Please design the status light's window for the roof of a toy quadcopter. A lamp on a circuit board below must show as an even blue glow along the whole slot.

Take the centre of the slot, level with the ends of two posts under the roof, as datum: x across, y aft, z up, in mm. The slot is 4.8 wide and 21.6 long, with corners of 1.6 radius. The roof's outer surface lies about 3.8 above that level at the slot's front end, 3.4 at its middle and 2.3 at its rear end, and the window should finish flush with it. The posts, about 2.6 mm across, stand at x ±4.8, y 0; a 1.4 mm peg points down from each and can be melted over. The part goes in from below. The circuit board's upper face lies 9.3 below the datum.

Fingers will press on it from outside. Use is dry, indoors and out. We need 300,000 a year.

Milky blue polycarbonate, injection moulded, colours and spreads the light in one piece. It can't even out a single lamp, though. Even right under the middle, the lamp is about 11 mm below the window's skin, and the skin's ends, nearly 10 mm to either side, get only about a third of the middle's light. So the board's designer is asked for two lamps that light together, at x 0, y ±7, where both shine straight up into the window's hollow; the dimmest place then gets about 70% of the light of the brightest.

The raised part is 4.7 × 21.5 mm at its foot and narrows upward by 0.6° a side, which leaves 0.07 to 0.09 mm all round at the roof's surface. Its top follows the roof's curve so that it sits flush. Left solid, it would be up to 3.8 mm thick above the flange at one end and 2.3 mm at the other, and would sink and glow unevenly. It is hollowed from below to walls of about 1.1 mm.

A 1.1 mm flange, 0.8 mm wider all round than the raised part, runs round its foot. Two ears on the flange bear on the posts, which stop the window from coming out upwards. They carry 1.5 mm holes for the pegs, whose melted heads take a finger's push from outside.

The mould parts under the flange, and everything draws straight up or down.

The part in CadQuery (millimetres):

```python
"""Light window, drawn where it sits in the craft: the brief's datum is at (0, 13, 51.1)."""

import cadquery as cq

LEAN = 0.6  # draft of the raised part and the hollow
PLAY = 0.2
SLIP = 0.1
PIVOT = {"front": (21.5, -27.8, 47), "rear": (22.4, 43.6, 24)}  # only the rear height is used here, for the lower edge of the roof's form
ROOT_TOP = -2
RIM_Z = 38.1
SEAM_Z = PIVOT["rear"][2] + ROOT_TOP + PLAY
ROOF_EDGE = 33
CROWN_DROP = 0.9
ROOF_ROWS = [
    (-60, 43.8, 16.6, 18.8, 42.4, 39.4), (-48, 48.5, 16.5, 19.0, 46.7, 43.1), (-35, 52.2, 16.3, 19.2, 49.6, 46.2),
    (-21, 54.3, 16.1, 19.5, 50.9, 47.8), (-7, 55.0, 15.8, 19.6, 50.6, 47.5), (8, 54.8, 15.1, 19.6, 49.0, 45.5),
    (24, 53.4, 14.3, 19.6, 46.0, 42.0), (41, 49.8, 13.7, 19.6, 41.6, 37.5), (59, 42.9, 13.2, 19.6, 35.8, 32.0)]
LENS_WALL = 1.1
WINDOW_Y, WINDOW_SIZE, WINDOW_RADIUS = 13, (4.8, 21.6), 1.6
WINDOW_FLANGE_Z = 50
WINDOW_PEG_X = 4.8
PEG_D = 1.4


def oblong(size, radius, z0, z1, angle=0):
    """A rounded rectangle extruded from z0, where it has its size, to z1, narrowing by the draft angle."""
    sketch = cq.Sketch().rect(*size).vertices().fillet(radius).reset()
    return cq.Workplane("XY", origin=(0, WINDOW_Y, z0)).placeSketch(sketch).extrude(z1 - z0, taper=angle)


def roof(wall=0.0):
    """All that lies under the roof: arched crest, bevel and shoulder."""
    sections = []
    for y, crest, half, foot_x, foot_z, edge_z in ROOF_ROWS:
        drop, shift = wall * 1.08, wall * 0.55
        side = [(half - shift, y, crest - CROWN_DROP - drop + shift / 10), (foot_x - shift, y, foot_z - drop), (ROOF_EDGE, y, edge_z - drop), (ROOF_EDGE, y, SEAM_Z)]
        other = [(-x, y, z) for x, y, z in side]
        run = [cq.Vector(*p) for p in [*side, *other[::-1]]]
        edges = [cq.Edge.makeLine(a, b) for a, b in zip(run, run[1:])]
        edges.append(cq.Edge.makeThreePointArc(run[-1], cq.Vector(0, y, crest - drop), run[0]))
        sections.append(cq.Wire.assembleEdges(edges))
    return cq.Workplane(obj=cq.Solid.makeLoft(sections))


width, length = (size - 0.1 for size in WINDOW_SIZE)
flange_top = WINDOW_FLANGE_Z + LENS_WALL

raised = oblong((width, length), WINDOW_RADIUS, flange_top, RIM_Z + 20, LEAN).intersect(roof())

flange = (
    oblong((width + 1.6, length + 1.6), WINDOW_RADIUS, WINDOW_FLANGE_Z, flange_top)
    .union(oblong((2 * WINDOW_PEG_X + 3.6, 3.6), 1.5, WINDOW_FLANGE_Z, flange_top))
    .faces(">Z")
    .workplane(origin=(0, WINDOW_Y, flange_top))
    .pushPoints([(WINDOW_PEG_X, 0), (-WINDOW_PEG_X, 0)])
    .hole(PEG_D + SLIP)
)

hollow = oblong(
    (width - 2 * LENS_WALL, length - 2 * LENS_WALL), 0.6, WINDOW_FLANGE_Z, RIM_Z + 20, LEAN
).intersect(roof(LENS_WALL))

result = flange.union(raised).cut(hollow)
```
